Design the base plate of a wheeled massage robot, 200 a year, for mopped floors. Everything hangs on it. Positions are x (rearward), y from its centre, in mm.

Above: column foot, 180 square, M10 at 18.4±70, ±70, cables through its middle; counterweights, M8 at 70/190, ±147.5; body shell, floating on M6 at ±140, ±236.

Below: castors, M8 on 61.5x51.5 about −225, ±197 and 212, ±212; lifting cylinders, M10 studs at −243, ±243 and 150, ±266; tray, M8 at ±120, ±245; drawer runners, M5 at −135/35/205, ±154; earth, M5 at −32, −7.5; sensor plate, M5 at −257, ±122.

A sensor 26x90 stands up through the plate at −257, 0, behind a window 212 wide. The drawer's back screws to the rear edge, M4 at ±125.

The shell leaves 564 square with R93 corners. The column brings 360 N m at worst.

Nearly every neighbour brings a screw, so I want a plate thick enough to be its own nut. In 12 mm of S235 an M8 gets 1.5 diameters of thread and an M10 gets 1.2, and the rear edge still takes blind M4 holes.

Strength follows. If only the width of the column's foot carried the 360 N m, less two M10 holes, 160 x 12² / 6 = 3,840 mm³ gives 94 MPa.

The outline is 552 square with R88 corners, 6 mm inside the shell. That leaves 5 mm of steel outside the outermost cylinder studs. A notch 36 deep and 224 wide clears sensor and window, and a 40 mm hole passes the cables. The shell's four holes are 9 mm for M6, so it can float 1.5 mm each way.

The plate is laser-cut, drilled and tapped in a jig, then powder-coated against wet floors. For the coating every thread is plugged, and a 20 mm circle round the earth's M5 is masked on the underside: the protective earth needs bare steel. It weighs about 27 kg, low down, where a machine that must not tip can use it.

The part in CadQuery (millimetres):

```python
"""Chassis."""

import math
import cadquery as cq

PITCH = {4: 0.7}
TAP_DRILL = {4: 3.3}
FOOT_AT, LEAN = (-60, 0, 1010), 40
CASTOR_HEIGHT = 100
CASTOR_HOLES = (61.5, 51.5)
FIXED_CASTORS, SWIVEL_CASTORS = [(-225, 197), (-225, -197)], [(212, 212), (212, -212)]
FLOOR_LOCKS = [(-243, 243), (-243, -243), (150, 266), (150, -266)]
FLOOR_LOCK_STUD = 10
CHASSIS_HALF, CHASSIS_CORNER, CHASSIS = 276, 88, 12
DECK = CASTOR_HEIGHT + CHASSIS
BALLAST_AT = [(130, 147.5), (130, -147.5)]
BALLAST_BOLTS = (120, 0)
FRAME_BOLTS = 140
FRAME_HEAD = 12
PEDESTAL_Z = -110
TUBE_X = FOOT_AT[0] - (PEDESTAL_Z - FRAME_HEAD) * math.sin(math.radians(LEAN))
CARRIER_PORT = 40
BODY_POSTS = (280, 472)
BODY_FLOAT = 9
TRAY_HANGERS = (240, 490)
DRAWER_HALF, DRAWER_SCREWS = 140, 250
RUNNER_X, RUNNER_SHEET, RUNNER_FLANGE, RUNNER_PITCH = 35, 2, 22, 170
EARTH_AT = (-32, -7.5)
SENSOR_BAY, SENSOR_PLATE = (36, 224), (34, 260, 2)  # the notch in the chassis behind the window, and the plate under it
OBSTACLE_SENSOR_AT = (-257, 0)


def corners(span, centre=(0, 0)):
    return [(centre[0] + x, centre[1] + y) for x in sorted({-span[0] / 2, span[0] / 2}) for y in sorted({-span[1] / 2, span[1] / 2})]


def castor_screws():
    return [p for centre in FIXED_CASTORS + SWIVEL_CASTORS for p in corners(CASTOR_HOLES, centre)]


def ballast_bolts():
    return [p for centre in BALLAST_AT for p in corners(BALLAST_BOLTS, centre)]


def runner_screws():
    y = DRAWER_HALF + 1 + RUNNER_FLANGE / 2 + RUNNER_SHEET
    return [(RUNNER_X + k * RUNNER_PITCH, s * y) for s in (1, -1) for k in (-1, 0, 1)]


def sensor_plate_screws():
    return corners((0, SENSOR_PLATE[1] - 16), OBSTACLE_SENSOR_AT)


through = [
    (8, castor_screws() + ballast_bolts() + corners(TRAY_HANGERS)),
    (10, corners((FRAME_BOLTS, FRAME_BOLTS), (TUBE_X, 0))),
    (5, runner_screws() + sensor_plate_screws() + [EARTH_AT]),
    (BODY_FLOAT, corners(BODY_POSTS)),
    (FLOOR_LOCK_STUD, FLOOR_LOCKS),
    (CARRIER_PORT, [(TUBE_X, 0)]),
]

sensor_notch = (
    cq.Workplane("XY", origin=(-CHASSIS_HALF, 0, CASTOR_HEIGHT))
    .box(2 * SENSOR_BAY[0], SENSOR_BAY[1], CHASSIS, centered=(True, True, False))
    .edges("|Z").fillet(8)
)

plate = (
    cq.Workplane("XY", origin=(0, 0, CASTOR_HEIGHT))
    .box(2 * CHASSIS_HALF, 2 * CHASSIS_HALF, CHASSIS, centered=(True, True, False))
    .edges("|Z").fillet(CHASSIS_CORNER)
    .cut(sensor_notch)
)

for d, places in through:
    plate = plate.cut(cq.Workplane("XY", origin=(0, 0, DECK)).pushPoints(places).circle(d / 2).extrude(-CHASSIS))

back = cq.Workplane("YZ", origin=(CHASSIS_HALF, 0, CASTOR_HEIGHT + CHASSIS / 2))
drawer_screws = [(s * DRAWER_SCREWS / 2, 0) for s in (1, -1)]
for d, depth in ((4, 10), (TAP_DRILL[4], 10 + 3 * PITCH[4])):
    plate = plate.cut(back.pushPoints(drawer_screws).circle(d / 2).extrude(-depth))

result = plate
```
